This part carries the boards and joins the enclosure of a slide-in telecom power unit. Datum: x from the left side, y back from the front face, z up from the underside; mm.

- Cover skirts lie on its sides at x = 1.2 and 117.6; below them, the front panel's flange lies on the left side and a rail on the right. Cover underside z = 83.1; rear plane y = 265; panel's lower flange ends at y = 4.3.
- M3 screws (y, z) that it must hold, left: (9, 25), (9, 59), (25, 76.6), (135, 76.6), (240, 76.6); right: (135, 76.6), (240, 76.6), (135, 42).
- M3 screws passing into parts inside, left: (256, 28), (256, 56), flush; right: those two, (13.5, 21), (13.5, 34), (13.5, 76.6).
- M4 earth point, left: (235, 66).
- Boards 6 above datum, on M3 points (x, y): (9, 203.5), (109, 191), (64, 191), (57, 150.7), (9, 123.5), (109, 116), (28, 46.2), (85, 46.2), (9, 254), (109, 254), (8, 20), (12, 35).
- The left panel flange, 1.2 thick, ends at y = 14.5; the shelf's mouth must slide over it.
- 120 N pull at y = 13.5, right.
- 50,000 yearly, indoors.

One folded tray gives a floor for the boards and two sides for the case's screws. It is stamped in a progressive die from 1.21 mm galvanised coil, with 1 mm inside radii. The walls end at z = 81.5, clear of the cover's bend.

Sheet of 1.21 mm is too thin for an M3 thread, so the eight holding points are drawn into collars 1.2 mm high. That gives 2.4 mm of thread, a nut's height. Screws that pass inwards get 3.4 mm holes, or countersinks on the left where the heads must be flush.

The floor has twelve 4.2 mm holes for self-clinching standoffs, and the left wall a 4 mm hole for a clinched earth stud. No nut has to be held under the boards.

Two lanced ramps, 6 mm square, rise 1.17 mm just behind the panel's flange. They lead the shelf's mouth up to within 0.04 mm of the flange's outer face, so it does not catch on the edge.

The pull is light work: even if one screw took all 120 N, that is 120 / (3 x 1.21) = 33 MPa of bearing stress.

The model, in FreeCAD:

```python
"""Base."""

import math
import FreeCAD as App
import Part
from FreeCAD import Vector

BODY_W, BODY_D, BODY_H = 118.5, 265, 84
THIN = 0.91
THICK = 1.21
CASE_R = 1
LEFT, RIGHT = THICK, BODY_W - THIN  # outer faces of the base's walls
BASE_FRONT = 4.4
WALL_TOP = 81.5
M3, M3_CLEAR = 3, 3.4
COLLAR_H = 1.2
CLINCH_HOLE = 4.2
COUNTERSINK_D, COUNTERSINK_HOLE = 4.6, 3.3  # for a small flat head, whose whole cone lies in the wall's sheet
COVER_Z = 76.6
TAIL_SCREW = (13.5, COVER_Z)  # through cover and wall, into the handle's upper tail
LEFT_SCREWS = [(y, COVER_Z) for y in (25, 135, 240)]
RIGHT_SCREWS = [TAIL_SCREW, *LEFT_SCREWS[1:]]
PANEL_SCREWS = [(9, z) for z in (25, 59)]
HANDLE_SCREWS = [(TAIL_SCREW[0], z) for z in (21, 34)]
RAIL_SCREWS = [(135, BODY_H / 2)]
REAR_SCREWS = [(256, z) for z in (28, 56)]
M4 = 4
EARTH_STUD = (235, 66)
SIDE_LOBE = 14.5
RAMP, RAMP_RISE = 6, 11  # lances in the base's wall lead the shelf's mouth over the panel's left flange
RAMPS = [(SIDE_LOBE + 0.5 + RAMP / 2, z) for _, z in PANEL_SCREWS]
BOARD_POSTS = [(9, 203.5), (109, 191), (64, 191), (57, 150.7), (9, 123.5), (109, 116), (28, 46.2), (85, 46.2)]
PLUG_POSTS = [(9, 254), (109, 254)]  # their screws pass through the connector's ears
LAMP_POSTS = [(8, 20), (12, 35)]
POSTS = BOARD_POSTS + LAMP_POSTS + PLUG_POSTS


def trough(inset, r):
    """Block inset from the base's sides and floor, with its lower long edges rounded."""
    block = Part.makeBox(
        RIGHT - LEFT - 2 * inset, BODY_D - BASE_FRONT, WALL_TOP, Vector(LEFT + inset, BASE_FRONT, inset)
    )
    edges = [e for e in block.Edges if e.BoundBox.YLength > 1 and e.BoundBox.ZMax < inset + r]
    return block.makeFillet(r, edges)


def pegs(x, spots, d, length):
    """Cylinders along x from a side wall's outer face, at (y, z) spots."""
    return [Part.makeCylinder(d / 2, abs(length), Vector(x, y, z), Vector(length, 0, 0)) for y, z in spots]


def tapped_collars(body, x, spots, inward):
    length = inward * (THICK + COLLAR_H)
    return body.fuse(pegs(x, spots, M3 + THICK, length)).cut(pegs(x, spots, M3, length))


def ramp(x, y, z):
    rise = RAMP * math.tan(math.radians(RAMP_RISE))
    bottom = z - RAMP / 2
    corners = [
        Vector(x, y + RAMP / 2, bottom),
        Vector(x - rise, y - RAMP / 2, bottom),
        Vector(x, y - RAMP / 2, bottom),
    ]
    return Part.Face(Part.makePolygon(corners + corners[:1])).extrude(Vector(0, 0, RAMP))


base = trough(0, CASE_R + THICK).cut(trough(THICK, CASE_R))
base = tapped_collars(base, LEFT, LEFT_SCREWS + PANEL_SCREWS, 1)
base = tapped_collars(base, RIGHT, RIGHT_SCREWS[1:] + RAIL_SCREWS, -1)
base = base.cut(pegs(LEFT, REAR_SCREWS, COUNTERSINK_HOLE, THICK))
base = base.cut([
    Part.makeCone(COUNTERSINK_D / 2, 0, COUNTERSINK_D / 2, Vector(LEFT, y, z), Vector(1, 0, 0))
    for y, z in REAR_SCREWS
])
base = base.cut(pegs(RIGHT, [TAIL_SCREW] + HANDLE_SCREWS + REAR_SCREWS, M3_CLEAR, -THICK))
base = base.cut(pegs(LEFT, [EARTH_STUD], M4, THICK))
base = base.cut([Part.makeCylinder(CLINCH_HOLE / 2, THICK, Vector(x, y, 0)) for x, y in POSTS])
for y, z in RAMPS:
    base = base.fuse(ramp(LEFT, y, z)).cut(ramp(LEFT + THICK, y, z))

result = base.removeSplitter()
Part.show(result)
```
